- Job: to cover two cable plugs on the side of a robot's wrist, keep sand out, and take the tug of the cables, up to 50 N, before it reaches the plugs.
- Datum: the middle of a round window, 19 in diameter, in a flat face; x along the face, y across it, z outward.
- The face is 24 high (y ±12) and has M3 threads at x ±17, 8 deep.
- The plugs fill 14 × 14 round the datum and stand 7 out of the face. Behind them the cables need 5 mm before they are gripped.
- The cables, 6 mm each, leave along z through a bought split grommet, made for an 18 mm hole in a 2 mm wall.
- Two a year.

The height of the box, without its tongue, follows from the stack: 7 mm of plug, 5 mm of free cable and a 2 mm top for the grommet make 14 mm.

It is a small thin-walled box with ears and a tongue, printed in PA12 powder, which needs neither tool nor draft. The box is 26 mm square outside and 22 inside, so it clears the plugs by 4 mm and lies outside the 19 mm window. The grommet shuts the 18 mm hole against sand.

The grommet alone doesn't hold the cables. Its holes are 6.1 mm for cables of 6, and its 0.08 mm of oversize in the 18 mm hole barely takes up that play, so nearly all of a 50 N tug would slide through to the plugs. The hood therefore has a tongue at its -y edge, 14 mm wide and 4 thick, as is the wall under it (y -15 to -11). It reaches in over the grommet's rim, 2 mm above the top, to 4 mm from the hole's middle, and runs along the cables to 30 mm from the face. A notch in each of its sides, 8 mm long, takes two cable ties 3.6 wide, which bind both cables to it. Drawn to 60 N each, under half of what they bear, the two ties press each cable onto the tongue with 120 N; at a friction of 0.3 on both faces that holds 72 N. A tug then goes into the hood and its screws: 50 N at 13 mm from the middle of the wall gives 650 N mm, or 17 MPa, where PA12 bears about 45. A wall of 2 mm would see 70.

The plugs go through the hole first, then the grommet is pressed in from inside; the cables are tied once the hood is screwed on. The designer of the cables is asked to keep both straight to 30 mm from the face before they turn.

Two ears, 2 mm thick and 42 mm over both, take M3 screws at ±17. The box's wall ends at 13, which leaves about 1 mm beside a 5.7 mm screw head.

One compromise: the box is 2 mm wider than the face is high. Along those two edges the wall rests on half its thickness, and under the tongue, where it ends 3 mm beyond the face, on a quarter.

CAD program (CadQuery, mm):

```python
"""Wrist hood."""

import cadquery as cq

CLEAR = {2.5: 2.9, 3: 3.4, 4: 4.5, 5: 5.5, 6: 6.6, 8: 9, 10: 11}  # clearance holes
COVER_HOLE = 18
COVER_T = 2
PLUG_L = 16
HOOD_HALF, HOOD_ROOM = 13, 5  # a hood round two plugs, and the room between their boots and its top
ROLL_D = 44
TOOL_SOCKET_R = 13
HOOD_SCREWS = [(17, 0), (-17, 0)]
TONGUE_HALF, TONGUE_T, TONGUE_IN = 7, 4, 4  # half its width, its thickness, and how near it comes to the hole's middle
RIM_ROOM, TIE_ROOM, TIE_LIP = 2, 8, 2  # over the grommet's rim, for two ties 3.6 wide, and the lip that stops them


def rounded_block(width, depth, height, radius):
    """Stands on z = 0, with its upright edges rounded."""
    return cq.Workplane("XY").rect(width, depth).extrude(height).edges("|Z").fillet(radius)


def plug_hood(body, height):
    """Stands over two plugs; a grommet in its top seals round their cables."""
    inside = HOOD_HALF - COVER_T
    hole = cq.Workplane("XY", origin=(0, 0, height - COVER_T)).circle(COVER_HOLE / 2).extrude(COVER_T)
    return (
        body.union(rounded_block(2 * HOOD_HALF, 2 * HOOD_HALF, height, 5))
        .cut(rounded_block(2 * inside, 2 * inside, height - COVER_T, 3))
        .cut(hole)
    )


WRIST_HOOD_H = TOOL_SOCKET_R + PLUG_L + HOOD_ROOM + COVER_T - ROLL_D / 2


def cable_tongue(top):
    """Reaches in over the grommet's rim and runs along the cables, which are tied to it."""
    wall, low = COVER_T - HOOD_HALF, top + RIM_ROOM
    high, back = low + TONGUE_T, -TONGUE_IN - TONGUE_T
    end = high + TIE_ROOM + TIE_LIP
    tongue = (
        cq.Workplane("YZ")
        .polyline([(wall, 0), (wall - TONGUE_T, 0), (wall - TONGUE_T, high), (back, high), (back, end),
                   (-TONGUE_IN, end), (-TONGUE_IN, low), (wall, low)])
        .close()
        .extrude(TONGUE_HALF, both=True)
    )
    for y, z, radius in [(wall - TONGUE_T, high, 3), (-TONGUE_IN, end, 1), (wall, low, 1)]:
        tongue = tongue.edges("|X").edges(cq.selectors.NearestToPointSelector((0, y, z))).fillet(radius)
    # notches for the ties
    notches = (
        cq.Workplane("XY", origin=(0, (back - TONGUE_IN) / 2, high))
        .pushPoints([(s * (TONGUE_HALF - TIE_LIP / 2), 0) for s in (1, -1)])
        .rect(TIE_LIP, TONGUE_T)
        .extrude(TIE_ROOM)
    )
    return tongue.cut(notches)


def make_wrist_hood():
    """Shuts the window over both plugs, and takes the pull of their cables."""
    flange = rounded_block(ROLL_D - 2, 12, COVER_T, 3)
    screws = cq.Workplane("XY").pushPoints(HOOD_SCREWS).circle(CLEAR[3] / 2).extrude(COVER_T)
    return plug_hood(flange, WRIST_HOOD_H).union(cable_tongue(WRIST_HOOD_H)).cut(screws)


result = make_wrist_hood()
```
